In a tabletop rice former, this wash-off part backs four rollers, keeps rice and fingers in bounds, and guides each portion into a 23 mm wide press below. From the centreline and counter, it slides over 10 mm shafts with 26 mm cross pins at ±30.1, height 118 (pocketed rollers, 59.4 diameter) and ±33.85, height 175 (feed rollers, 45), and over 8 mm posts at ±58, height 150; the rollers are 55 long, start 9 mm ahead of a flat bulkhead with screw heads up to 3.1 mm proud, and end at a removable front plate. A press arm turns about (−31, 40) with a reach of 42, a pusher rod passes at (44, 40), a carrier runs out at the centre below height 54, a light beam that looks for rice crosses from wall to wall at height 199.3, 36.5 mm ahead of the bulkhead, and a switch outside the left wall, 12 mm ahead of the bulkhead at height 108, must sense the part. It has heights 23 to 201 and 112 mm either side; jams reach 4.2 N m, and 1,500 are made a year.

One HDPE moulding does the work of plate, guard and press walls, so there is little to lose in the sink. The plate is 3.5 mm thick with a rim and ribs 8.5 deep that bear on the bulkhead. Holes of 28 mm let the cross pins through.

The walls run forward in the mould's pull direction, 3.4 mm thick at the plate and thinner toward the front with draft. Shrouds follow the pocketed rollers at 0.7 mm by the plate and 1.3 at the front, to keep rice from escaping sideways, and strippers close to the lands knock the portion out. The shrouds' upper ends pass 23.3 mm from the feed shafts. That just clears a feed roller, and blocks a pocketed one fitted there by mistake.

Tubes round the posts are 56 mm long and set 0.5 mm of clearance at each roller end. From the nip down, the face steps back 3.5 mm to free the portion. The inner walls end in tongues 1.8 mm long for the front plate to hold. An ear on the left takes the switch's magnet.

A shelf ties the left stripper's foot to the case's left wall, since the stripper alone is too weak for a jam. 4.2 N m is 141 N at a pocketed roller's rim, and about 120 N of that pushes sideways on a bar some 8.4 mm high and 3.4 thick. Held only by the plate and, at its tongue, the front plate, such a bar bends at about 52 MPa by the plate, even with the push spread over its 56 mm, and HDPE yields at about 25. The shelf takes the sideways push. It is 3.4 mm thick at the plate, with its underside at height 82.5. That clears the press arm by 0.5 mm and the roller by 2.4, and leaves about 13 MPa in the stripper from the jam's downward push.

CAD program (CadQuery, mm):

```python
"""Rear roller plate. Seen from the front, x runs to the left from the centreline, y up from the counter, and z back from the face toward the rollers, which lies 8.5 ahead of the bulkhead."""

from math import atan2, cos, degrees, dist, radians, sin, tan
import cadquery as cq

SKIN = 2.5
DRAFT = 0.6
SHUT_OFF = 4
FORM_Z = 118
FORM_D = 59.4
FEED_Z = 175
ROLLER_L = 55
ROLLER_GAP = 0.5
PLATE_T, PLATE_DEPTH, PLATE_HALF, PLATE_Z0, PLATE_Z1 = 3.5, 8.5, 88, 23.5, 199.5
PLATE_POST_X = 58
PLATE_POST_Z = 150
PLATE_POST_D = 8
CASE_WALL, CASE_TOP, CASE_FOOT, CASE_KNEE = 3.4, 195, 60, 80  # guard round rollers and press, closed but for the port and the top, where the rice comes in
CHAMBER_HALF, SHROUD_GAP, SHROUD_END, SCRAPER_Z = 15, 0.7, 45, 159.4  # side walls of the press chamber
TONGUE = 1.8
CHUTE_HALF, STRIPPER_GAP, STRIPPER_Z = 14.5, 0.8, 82.5
RELIEF_HALF, RELIEF_Z, RELIEF_DEPTH = 14, 90, 3.5  # from the nip down, both plates step back from the portion's ends
EAR_X, EAR_Z, EAR_H, PLATE_MAGNET = 106, 108, 26, (24, 12, 7)  # an ear on each plate carries the magnet for its reed switch
DIE_HALF, DIE_TOP, DIE_END, PORT_Z = 11.5, 56, 36, 54  # the portion drops between two walls; the left one curves on round the paddle's axis
PADDLE_AT = (-31, 40)
PADDLE_R1 = 42
PUSHER_AT = (44, 40)
ROD_HOLE = 16
PIN_L = 26
MODULE = 1.5
FORM_TEETH = 40
FEED_TEETH = 45
MESH_PLAY = 0.2  # added to each centre distance, for the scatter of laser-cut holes and moulded teeth
SENSOR_PITCH = 16
M3_CLEAR = 3.4
SIDES = (-1, 1)


def polar(centre, length, angle):
    return centre[0] + length * cos(radians(angle)), centre[1] + length * sin(radians(angle))


def bearing_of(a, b):
    return degrees(atan2(b[1] - a[1], b[0] - a[0]))


def centres(teeth_a, teeth_b):
    return MODULE * (teeth_a + teeth_b) / 2 + MESH_PLAY


FORM_X, FEED_X = centres(FORM_TEETH, FORM_TEETH) / 2, centres(FEED_TEETH, FEED_TEETH) / 2
ROLLERS = [(-FORM_X, FORM_Z), (FORM_X, FORM_Z), (-FEED_X, FEED_Z), (FEED_X, FEED_Z)]


def sensor_holes(centre, angle=0):
    return [polar(centre, s * SENSOR_PITCH / 2, angle) for s in SIDES]


def plan(z):
    return cq.Workplane("XY", origin=(0, 0, z))


def rect(u0, u1, v0, v1):
    return [(u0, v0), (u1, v0), (u1, v1), (u0, v1)]


def both_sides(*corners):
    """The right half of an outline, completed by its mirror image."""
    return [*corners, *[(-x, y) for x, y in reversed(corners)]]


def discs(d, height, *places):
    return plan(0).pushPoints(places).circle(d / 2).extrude(height)


def lean(length, angle=DRAFT):
    return length * tan(radians(angle))


def inset(corners, amount):
    """The polygon's corners, counterclockwise, with every side moved in by the amount."""
    if sum(a[0] * b[1] - a[1] * b[0] for a, b in zip(corners, corners[1:] + corners[:1])) < 0:
        corners = corners[::-1]
    moved = []
    for a, p, b in zip(corners[-1:] + corners[:-1], corners, corners[1:] + corners[:1]):
        before, after = dist(a, p), dist(p, b)
        ux, uy = (p[0] - a[0]) / before, (p[1] - a[1]) / before
        vx, vy = (b[0] - p[0]) / after, (b[1] - p[1]) / after
        share = amount / (1 + ux * vx + uy * vy)
        moved.append((p[0] - share * (uy + vy), p[1] + share * (ux + vx)))
    return moved


def drafted(corners, z0, z1, angle=DRAFT, level=0):
    """A prism from z0 up to z1 that has the given corners at the level; its sides lean out by the angle on the way up."""
    foot, head = [
        [cq.Vector(x, y, z) for x, y in inset(corners, -lean(z - level, angle))] for z in (z0, z1)
    ]
    sides = [[foot[i - 1], foot[i], head[i], head[i - 1]] for i in range(len(foot))]
    faces = [cq.Face.makeFromWires(cq.Wire.makePolygon(f, close=True)) for f in (foot, head, *sides)]
    return cq.Workplane(obj=cq.Solid.makeSolid(cq.Shell.makeShell(faces)))


def drafted_disc(centre, r, z0, z1, angle=DRAFT):
    """A cone from z0 up to z1 with radius r at z = 0; a negative angle makes it a bore's."""
    cone = cq.Solid.makeCone(
        r + lean(z0, angle), r + lean(z1, angle), z1 - z0, cq.Vector(*centre, z0), cq.Vector(0, 0, 1)
    )
    return cq.Workplane(obj=cone)


PLATE_POSTS = [(s * PLATE_POST_X, PLATE_POST_Z) for s in SIDES]
PLATE_SPAN, EAR_MAGNET = ROLLER_L + 2 * ROLLER_GAP, (EAR_X - PLATE_MAGNET[1] / 2, EAR_Z)
WALL_Z = (-PLATE_SPAN - TONGUE, RELIEF_DEPTH)


def plate_outline(amount):
    corners = inset(both_sides((CASE_FOOT, PLATE_Z0), (PLATE_HALF, CASE_KNEE), (PLATE_HALF, PLATE_Z1)), amount)
    return (
        cq.Sketch()
        .polygon(corners + corners[:1])
        .vertices(">>Y[1]").fillet(15 - amount).reset()
        .vertices("<Y").fillet(10 - amount).reset()
        .vertices(">Y").fillet(4 - amount).reset()
    )


def relief(grow):
    """The channel that deepens from the nip down, or the plate's back over it."""
    half, floor = RELIEF_HALF + lean(grow, 30), RELIEF_DEPTH + grow
    across = (
        cq.Workplane("XZ")
        .polyline(both_sides((half, grow), (half - lean(RELIEF_DEPTH, 30), floor)))
        .close()
        .extrude(-FORM_Z)
    )
    return (
        cq.Workplane("YZ")
        .polyline([(PORT_Z - 1, grow), (FORM_Z, grow), (RELIEF_Z, floor), (PORT_Z - 1, floor)])
        .close()
        .extrude(half, both=True)
        .intersect(across)
    )


def roller_plate(port_half):
    """The rice slides on z = 0; y is the height. The carrier runs through the port at the foot."""
    plate = plan(PLATE_DEPTH).placeSketch(plate_outline(0)).extrude(-PLATE_DEPTH, taper=1)
    plate = plate.cut(plan(PLATE_DEPTH).placeSketch(plate_outline(SKIN)).extrude(PLATE_T - PLATE_DEPTH, taper=1))
    y0, y1 = EAR_Z - EAR_H / 2, EAR_Z + EAR_H / 2
    ear = (
        plan(PLATE_T)
        .moveTo(PLATE_HALF - SKIN, y0)
        .lineTo(EAR_X - 3, y0)
        .tangentArcPoint((EAR_X, y0 + 3), relative=False)
        .lineTo(EAR_X, y1 - 3)
        .tangentArcPoint((EAR_X - 3, y1), relative=False)
        .lineTo(PLATE_HALF - SKIN, y1)
        .close()
        .extrude(-PLATE_T, taper=1)
    )
    plate = plate.union(ear).cut(discs(M3_CLEAR, PLATE_T, *sensor_holes(EAR_MAGNET, 90)))
    plate = plate.union(relief(PLATE_T)).cut(relief(0))
    # The rim stops behind the ear, and at the port.
    for edges in ((PLATE_HALF - SKIN - 1, EAR_X + 1, y0, y1), (-RELIEF_HALF - PLATE_T, RELIEF_HALF + PLATE_T, PLATE_Z0 - 1, PORT_Z)):
        plate = plate.cut(drafted(rect(*edges), PLATE_T, PLATE_DEPTH, SHUT_OFF, PLATE_T))
    return plate.cut(drafted(rect(-port_half, port_half, PLATE_Z0 - 1, PORT_Z), 0, PLATE_T, -DRAFT, PLATE_T))


def shroud(s):
    """Its scraper strips the feed roller and refuses a forming roller in that place; it covers more than one pocket, so that no rice escapes sideways."""
    centre, r, x0, x1 = (s * FORM_X, FORM_Z), FORM_D / 2 + SHROUD_GAP, s * CHAMBER_HALF, s * (CHAMBER_HALF + CASE_WALL)
    sector = [(x0, FORM_Z), centre, polar(centre, 2 * r, 90 - s * (90 - SHROUD_END)), (x0, FEED_Z)]
    scraper = [(x0, FORM_Z), (x1, FORM_Z), (x1, SCRAPER_Z - 1.8), (x1 - s * 1.8, SCRAPER_Z), (x0, SCRAPER_Z)]
    return (
        drafted_disc(centre, r + CASE_WALL, *WALL_Z)
        .intersect(drafted(sector, *WALL_Z))
        .union(drafted(scraper, *WALL_Z))
        .cut(drafted_disc(centre, r, *WALL_Z, -DRAFT))
    )


def inner_walls(flip):
    """Both shrouds, the strippers that knock the portion out of its pockets, and the die. The paddle swings under the left stripper."""
    pivot, die, chute = (flip * PADDLE_AT[0], PADDLE_AT[1]), [(DIE_HALF, PLATE_Z0 + 0.2), (DIE_HALF, DIE_TOP)], [(CHUTE_HALF, STRIPPER_Z), (CHUTE_HALF, FORM_Z)]
    walls = [shroud(-1), shroud(1)]
    for s, face in ((flip, die + chute), (-flip, chute)):
        corners = [(s * x, z) for x, z in face] + [(s * (x + CASE_WALL), z) for x, z in reversed(face)]
        stripper = drafted(corners, *WALL_Z)
        for centre in ROLLERS[:2]:
            stripper = stripper.cut(drafted_disc(centre, FORM_D / 2 + STRIPPER_GAP, *WALL_Z, -DRAFT))
        walls.append(stripper)

    # the curved wall runs on straight below the pivot's height
    r, end = -PADDLE_AT[0] - DIE_HALF, 90 - flip * (90 - DIE_END)
    below = cq.Workplane("XY").box(200, pivot[1], 200).translate((0, pivot[1] / 2, 0))
    heel = polar(pivot, -5, end)
    curved = (
        drafted_disc(pivot, r, *WALL_Z)
        .cut(drafted_disc(pivot, r - CASE_WALL, *WALL_Z, -DRAFT))
        .intersect(drafted([heel, (0, heel[1]), polar(pivot, PADDLE_R1, end)], *WALL_Z))
        .cut(below)
    )
    straight = drafted(
        rect(-flip * DIE_HALF, -flip * (DIE_HALF + CASE_WALL), PLATE_Z0 + 0.2, pivot[1] + 5), *WALL_Z
    ).intersect(below)
    return [*walls, curved.union(straight)]


def guard_wall():
    """The left wall of the case and its half of the floor, with the link that ties the shroud to it; the right side is its mirror image."""
    centre, post = ROLLERS[1], PLATE_POSTS[1]
    inside = (
        plan(-PLATE_SPAN)
        .placeSketch(plate_outline(0.3 + CASE_WALL - lean(PLATE_SPAN)))
        .extrude(PLATE_SPAN, taper=DRAFT)
    )
    guard = (
        plan(0)
        .placeSketch(plate_outline(0.3))
        .extrude(-PLATE_SPAN, taper=DRAFT)
        .cut(inside)
        .intersect(drafted(rect(DIE_HALF + 1, PLATE_HALF, PLATE_Z0, CASE_TOP), -PLATE_SPAN, 0))
    )
    neck, angle = dist(centre, post) - FORM_D / 2 - SHROUD_GAP - 1, bearing_of(centre, post)
    middle = polar(polar(post, -neck / 2, angle), 0.8, angle + 90)  # it fills the narrowest part of the cleft behind the shroud
    link = [
        polar(polar(middle, a * neck / 2, angle), b * (CASE_WALL + 1.2) / 2, angle + 90)
        for a, b in ((-1, -1), (1, -1), (1, 1), (-1, 1))
    ]
    arm = rect(PLATE_POST_X - 2, PLATE_HALF - 1, PLATE_POST_Z - CASE_WALL / 2, PLATE_POST_Z + CASE_WALL / 2)
    return guard.union(drafted(link, -PLATE_SPAN, 0)).union(drafted(arm, -PLATE_SPAN, 0))


REAR_PLATE_HOLES = [(-x, z) for x, z in (PADDLE_AT, PUSHER_AT)]

span, bore, wall = PLATE_SPAN, PLATE_POST_D / 2 + 0.3, guard_wall()
plate = roller_plate(DIE_HALF - 0.1).union(wall).union(wall.mirror("YZ"))
for inner in inner_walls(-1):
    plate = plate.union(inner)
# a shelf between press arm and roller ties the left stripper to the case's wall, against a jam; it has no tongue
plate = plate.union(drafted(rect(CHUTE_HALF + 1, PLATE_HALF - 2, STRIPPER_Z, STRIPPER_Z + CASE_WALL), -span, 0))
for ribs in ((-1, 1, PORT_Z + 1, PLATE_Z1 - 1), (1 - PLATE_HALF, PLATE_HALF - 1, PLATE_POST_Z - 1, PLATE_POST_Z + 1)):  # they bear on the bulkhead, behind the chamber
    plate = plate.union(drafted(rect(*ribs), PLATE_T, PLATE_DEPTH, -1, PLATE_T))
for x, y in PLATE_POSTS:  # spacers that set the rollers' end clearance
    up = cq.Vector(0, 0, 1)
    spacer = cq.Solid.makeCone(bore + 2.2, bore + 2.2 + lean(span), span + 1, cq.Vector(x, y, -span), up)
    boss = cq.Solid.makeCone(bore + 2.8, bore + 2.7, PLATE_DEPTH - PLATE_T, cq.Vector(x, y, PLATE_T), up)
    hole = cq.Solid.makeCone(bore, bore + lean(span + PLATE_DEPTH, 0.5), span + PLATE_DEPTH, cq.Vector(x, y, -span), up)
    plate = plate.union(cq.Workplane(obj=spacer)).union(cq.Workplane(obj=boss)).cut(cq.Workplane(obj=hole))
for d, places in ((PIN_L + 2, ROLLERS), (ROD_HOLE, REAR_PLATE_HOLES)):
    plate = plate.cut(discs(d, PLATE_DEPTH, *places))

result = plate
```
